The drive end of a servo motor carries the front bearing and bolts the motor to its machine. Depths count back from the mounting face.

- Machine: 80 mm square face, 70 h7 spigot 3 high, four M6 on a 90 mm circle.
- Bearing 6004 (42 × 12), from 4 to 16 deep, fixed both ways. It loads the seat with 570 N radially and up to 217 N axially.
- Shaft seal 30 × 4, inner face 2 deep.
- Shaft circlip 20 × 1.2, from 2.8 to 4 deep. It goes in from the face before the seal, and must pass the seal's stop while spread.
- Housing: joint at 20, bore 76, to be sealed with 1 mm O-ring cord.
- Four M3 screws from the rear, at x 36, y 20.5 and its quarter turns, end 3 deep.
- Winding ends fill the ring between radii 24 and 35, up to 18.5 deep; at its inner edge up to 20.5.
- Peak torque 9.5 N m. Coolant spray, IP65.
- 20,000 a year.

The shape changes at every depth, and 20,000 a year pay for a die, so the flange is die-cast in A380, then turned, drilled and painted.

The square plate is 8 mm thick with 6.6 mm holes for the M6 screws. Behind it a boss with a 3 mm wall holds the bearing against a shoulder, and a circlip groove locks it the other way. The boss ends at 19.5 mm, which keeps it 1 mm off the winding's inner edge. The metal round it is cored out, to make room for the coil ends and to keep the walls even.

The register, 75.9 mm across, carries the O-ring's groove, whose floor lies 0.8 mm inside the housing's bore for a squeeze of a fifth. It is turned in one chucking with the bearing seat, so that rotor and stator share an axis. The M3 threads are blind, so no spray enters from the face, and the screws engage by 5 mm.

CAD program (FreeCAD, mm):

```python
"""Front flange. z runs toward the machine and the mounting face lies at z = 110, so a depth d is at z = 110 - d."""

import FreeCAD as App
import Part
from FreeCAD import Vector
from math import asin, cos, degrees, radians, sin, tan

CLEAR = {2: 2.4, 3: 3.4, 4: 4.5, 5: 5.5, 6: 6.6}  # clearance holes
PITCH = {2: 0.4, 3: 0.5, 4: 0.7, 6: 1}
LEAD_IN = 0.5
DRAFT = 1.5
CORE_DRAFT = 3
FIN_DRAFT = 1
FLANGE_Z = 90
PLATE_Z = 102
FACE_Z = 110
FRAME, CORNER_CUT = 80, 6.5  # 80 mm servo frame: spigot 70 h7, four M6 on PCD 90, shaft 19 h6 x 35
SPIGOT_D, SPIGOT_Z, BOLT_CIRCLE = 70, FACE_Z + 3, 90
TIP_Z = FACE_Z + 35
BARREL_D, LOBE_R, SCREW_OFFSET = 79.6, 4, 20.5
SCREW_OUT = FRAME / 2 - LOBE_R
TIE_THREAD = 5.8
STOCK = 0.6  # left on castings for machining
SLIP = 0.09  # play of the registers, off the spigot
STATOR_D = 76
STACK_Z = 37
STACK_L = 48
REGISTER_L = 3
GROOVE_W = 1.3
GROOVE_DEPTH = 0.8
GROOVE_OFF = 0.5
FRONT_BEARING, FRONT_BEARING_Z = (20, 27.2, 42, 12), 94  # 6004: bore, inner ring, outside, width
BORE_CLIP = (44.5, 1.75, 1.85)
SEAL_D = 30
SEAL_Z = 108
SEAL_STOP = 29
FRONT_BOSS_D = 48
FRONT_BOSS_Z = 90.5
FRONT_ROOM_D = 71
RELIEF_D = 36
STACK_TOP = STACK_Z + STACK_L
FRONT_BEARING_TOP = FRONT_BEARING_Z + FRONT_BEARING[3]


def slope(angle):
    return tan(radians(angle))


def swung(point, angle):
    a = radians(angle)
    return point[0] * cos(a) - point[1] * sin(a), point[0] * sin(a) + point[1] * cos(a)


def outline(quarter, z):
    """Closed wire of four equal quarters, each a list of arcs (centre, radius, start, end), joined by lines."""
    arcs = []
    for turn in (0, 90, 180, 270):
        for centre, r, start, end in quarter:
            x, y = swung(centre, turn)
            angles = [radians(a + turn) for a in (start, (start + end) / 2, end)]
            arcs.append([Vector(x + r * cos(a), y + r * sin(a), z) for a in angles])
    edges = []
    for i, arc in enumerate(arcs):
        last = arcs[i - 1][2]
        if last.distanceToPoint(arc[0]) > 1e-6:
            edges.append(Part.LineSegment(last, arc[0]).toShape())
        edges.append(Part.Arc(*arc).toShape())
    return Part.Wire(edges)


def pull(profile, z, depth, draft):
    """Extrudes an outline from z, to either side, narrowing by the draft."""
    return Part.makeLoft([profile(0, z), profile(abs(depth) * slope(draft), z + depth)], True, True)


def turned(profile):
    """Revolves a profile of (diameter, z) about z."""
    points = [Vector(d / 2, 0, z) for d, z in profile]
    face = Part.Face(Part.makePolygon(points + points[:1]))
    solid = face.revolve(Vector(0, 0, 0), Vector(0, 0, 1), 360)
    if solid.Volume < 0:
        solid.reverse()
    return solid


def rounds(z, places, d, depth, draft=0):
    end = d - 2 * abs(depth) * slope(draft)
    peg = turned([(0, 0), (d, 0), (end, depth), (0, depth)])
    return [peg.translated(Vector(x, y, z)) for x, y in places]


def ring(bore, outside, z0, z1):
    return turned([(bore, z0), (outside, z0), (outside, z1), (bore, z1)])


def drill_depth(size, thread):
    return thread + 1.6 * PITCH[size]


def tapped(z, places, size, depth):
    """Blind tapped holes with their drilled run-out and point."""
    core, deep = size - PITCH[size], drill_depth(size, depth)
    hole = turned([(0, 0), (size, 0), (size, depth), (core, depth), (core, deep), (0, deep + 0.3 * core)])
    return [hole.translated(Vector(x, y, z)) for x, y in places]


CENTRE = [(0, 0)]
TIE_SCREWS = [swung((SCREW_OUT, SCREW_OFFSET), 90 * k) for k in range(4)]
CAP_SCREWS = [swung((SCREW_OUT, -SCREW_OFFSET), 90 * k) for k in range(4)]
BOLT_HOLES = [swung((BOLT_CIRCLE / 2, 0), 45 + 90 * k) for k in range(4)]


def plate_outline(inset, z):
    """The square frame with its corners cut and rounded."""
    r = 2
    a = FRAME / 2 - r
    b = FRAME / 2 - CORNER_CUT - r * slope(22.5)
    return outline([((a, b), r - inset, 0, 45), ((b, a), r - inset, 45, 90)], z)


def body_outline(inset, z):
    """The barrel with four flats, whose shoulders carry the screws."""
    reach = BARREL_D / 2 + LOBE_R
    b = SCREW_OFFSET + 2 * LOBE_R
    angle = degrees(asin(b / reach))
    a = reach * cos(radians(angle))
    return outline([
        ((SCREW_OUT, SCREW_OFFSET), LOBE_R - inset, 0, 90),
        ((a, b), LOBE_R + inset, 270, 180 + angle),
        ((0, 0), BARREL_D / 2 - inset, angle, 90 - angle),
        ((b, a), LOBE_R + inset, 270 - angle, 180),
        ((SCREW_OFFSET, SCREW_OUT), LOBE_R - inset, 0, 90),
    ], z)


def register(bore, root, length):
    """Profile of a spigot for that bore, from its root to its chamfered end, with the O-ring's groove."""
    d, way = bore - SLIP, 1 if length > 0 else -1
    near, far, end = root + way * GROOVE_OFF, root + way * (GROOVE_OFF + GROOVE_W), root + length
    floor = bore - 2 * GROOVE_DEPTH
    return [(d, root), (d, near), (floor, near), (floor, far), (d, far), (d, end - way * 0.4), (d - 0.8, end)]


def front_flange_casting():
    low, ceiling, seat = FLANGE_Z - REGISTER_L - STOCK, FACE_Z - 2, FRONT_BEARING[2] - STOCK
    lean, stop = 2 * (ceiling - low) * slope(DRAFT), FRONT_BEARING_TOP + 1 - STOCK
    casting = pull(plate_outline, PLATE_Z, FACE_Z + STOCK - PLATE_Z, FIN_DRAFT)
    casting = casting.fuse(pull(body_outline, PLATE_Z, FLANGE_Z - STOCK - PLATE_Z, FIN_DRAFT))
    casting = casting.fuse(rounds(FACE_Z, CENTRE, SPIGOT_D + 2.5 * STOCK, SPIGOT_Z + STOCK - FACE_Z, CORE_DRAFT))
    casting = casting.fuse(rounds(FLANGE_Z, CENTRE, STATOR_D + 2.5 * STOCK, low - FLANGE_Z, CORE_DRAFT))
    casting = casting.removeSplitter()
    # Room round the bearing boss
    casting = casting.cut(turned([
        (0, low), (FRONT_ROOM_D, low), (FRONT_ROOM_D - lean, ceiling - 1), (FRONT_ROOM_D - lean - 2, ceiling),
        (FRONT_BOSS_D + lean + 2, FACE_Z), (FRONT_BOSS_D + lean, FACE_Z - 1), (FRONT_BOSS_D, FRONT_BOSS_Z), (0, FRONT_BOSS_Z)]))
    casting = casting.cut(turned([
        (0, FRONT_BOSS_Z), (seat, FRONT_BOSS_Z), (seat - 1, FRONT_BEARING_TOP - STOCK), (RELIEF_D - 1, FRONT_BEARING_TOP - STOCK),
        (RELIEF_D - 1.4, stop), (SEAL_STOP - 1, stop), (SEAL_STOP - 1.4, SEAL_Z + STOCK),
        (SEAL_D - 1.6, SEAL_Z + STOCK), (SEAL_D - 0.8, SPIGOT_Z + STOCK), (0, SPIGOT_Z + STOCK)]))
    casting = casting.cut(rounds(FACE_Z + STOCK, BOLT_HOLES, CLEAR[6] - STOCK, PLATE_Z - FACE_Z - STOCK, DRAFT))
    casting = casting.cut(rounds(FLANGE_Z - STOCK, CAP_SCREWS + TIE_SCREWS, 4, PLATE_Z - FLANGE_Z + STOCK, DRAFT))  # cored shoulders
    return casting


low, seat, out = FLANGE_Z - REGISTER_L, FRONT_BEARING[2], 2 * FRAME
flange = front_flange_casting()
flange = flange.cut(turned([
    (out, FACE_Z), (SPIGOT_D, FACE_Z), (SPIGOT_D, SPIGOT_Z - LEAD_IN), (SPIGOT_D - 2 * LEAD_IN, SPIGOT_Z),
    (0, SPIGOT_Z), (0, TIP_Z), (out, TIP_Z)]))
flange = flange.cut(turned([
    (out, FLANGE_Z), *register(STATOR_D, FLANGE_Z, -REGISTER_L), (0, low), (0, STACK_TOP), (out, STACK_TOP)]))
flange = flange.cut(turned([
    (0, FRONT_BOSS_Z), (seat + 2 * LEAD_IN, FRONT_BOSS_Z), (seat, FRONT_BOSS_Z + LEAD_IN), (seat, FRONT_BEARING_TOP), (RELIEF_D, FRONT_BEARING_TOP),
    (RELIEF_D, FRONT_BEARING_TOP + 1), (SEAL_STOP, FRONT_BEARING_TOP + 1), (SEAL_STOP, SEAL_Z), (SEAL_D, SEAL_Z),
    (SEAL_D, SPIGOT_Z - LEAD_IN), (SEAL_D + 2 * LEAD_IN, SPIGOT_Z), (0, SPIGOT_Z)]))
flange = flange.cut(ring(0, BORE_CLIP[0], FRONT_BEARING_Z - BORE_CLIP[2], FRONT_BEARING_Z))
flange = flange.cut(rounds(FACE_Z, BOLT_HOLES, CLEAR[6], PLATE_Z - FACE_Z))
flange = flange.cut(tapped(PLATE_Z, TIE_SCREWS, 3, TIE_THREAD))

result = flange.removeSplitter()
Part.show(result)
```
